A combat robot's spinning weapon turns on a fixed bolt, 7.94 mm in diameter, held at each end by a printed plastic upright. The bolt must not dig into the plastic when a 3 kN hit arrives across it.

The upright is 9.4 thick with a reamed 12.0 hole. Take its inner face as the datum. The rotor's end face spins 2.25 inward of it. In that end face sits a ball bearing whose inner ring is 8 x 10.6; its outer ring starts at 11 across and turns. At the other end of the rotor a still ring, 10.4 across, ends flush in the same place. The part has to locate the inner ring sideways and touch nothing that turns, leaving 0.05 of play at each end. The bolt's head or locknut, 12.7 across flats, bears on the upright's outer face and on whatever ends flush with it in the hole; the locknut sets the rotor's end play and is not drawn tight. The plastic yields at 50 MPa. Six are needed a year.

Bearing directly on the plastic, the bolt would press with 3,000 / (7.94 x 9.4) = 40 MPa, too near the limit. A 12 mm body brings that down to 27 MPa. It is turned from 7075, which is light and strong enough for the bolt to bear on.

The body is 12.08 mm across, so it presses into the 12.0 hole, and it ends flush with the upright's outer face. The head or nut overlaps the hole by only 0.35 mm at its flats, so a nut drawn tight would push the bush inward and take up the play. An 18 mm flange, 1.5 mm thick, lies on the inner face, where it stops the bush from moving outward but not inward, and clears the spinning rotor by 0.75 mm.

Beyond the flange a nose runs on to 2.2 mm from the upright, which leaves the 0.05 mm of play. At 10.4 mm across it touches only the ring that stands still. Body, flange and bore are cut in one chucking, so that they run true. Small chamfers lead in the bolt and the press fit.

The model, in build123d:

```python
"""Shaft bush. Spreads the shaft's load in an upright. z = 0 is the upright's inner face; the nose meets the bearing's inner ring or, at the rotor's other end, the still ring."""

from build123d import *

LEAD_IN = 0.3
TUB_HALF = 72
UPRIGHT_X = 62.6
BEATER_X = 7
BEATER_LENGTH = 106.7
SHAFT_SEAT_D = 8
SHAFT_BUSH_SEAT_D, SHAFT_BUSH_FLANGE_D, SHAFT_BUSH_FLANGE, END_PLAY = 12, 18, 1.5, 0.1
SHAFT_BUSH_D = SHAFT_BUSH_SEAT_D + 0.08
SHAFT_BUSH_REACH = UPRIGHT_X - BEATER_X - BEATER_LENGTH / 2 - END_PLAY / 2
SPACER_D = 10.4


def outline(*points, mode=Mode.ADD):
    """A polygon in the open sketch, whichever way round its corners are listed."""
    area = sum(a[0] * b[1] - a[1] * b[0] for a, b in zip(points, points[1:] + points[:1]))
    Polygon(*(points if area > 0 else points[::-1]), align=None, mode=mode)


def turned(*profile, mode=Mode.ADD):
    """A profile of (radius, z) revolved about z, in the open part."""
    with BuildSketch(Plane.XZ) as section:
        outline(*profile)
    revolve(section.sketch, Axis.Z, mode=mode)


body, flange, nose, length = SHAFT_BUSH_D / 2, SHAFT_BUSH_FLANGE_D / 2, SPACER_D / 2, TUB_HALF - UPRIGHT_X
with BuildPart() as bush:
    turned((0, -SHAFT_BUSH_REACH), (nose, -SHAFT_BUSH_REACH), (nose, -SHAFT_BUSH_FLANGE), (flange, -SHAFT_BUSH_FLANGE), (flange, 0), (body, 0), (body, length - LEAD_IN), (body - LEAD_IN, length), (0, length))
    with Locations((0, 0, length)):
        CounterSinkHole(SHAFT_SEAT_D / 2, SHAFT_SEAT_D / 2 + LEAD_IN, length + SHAFT_BUSH_REACH, 90)

result = bush.part
```
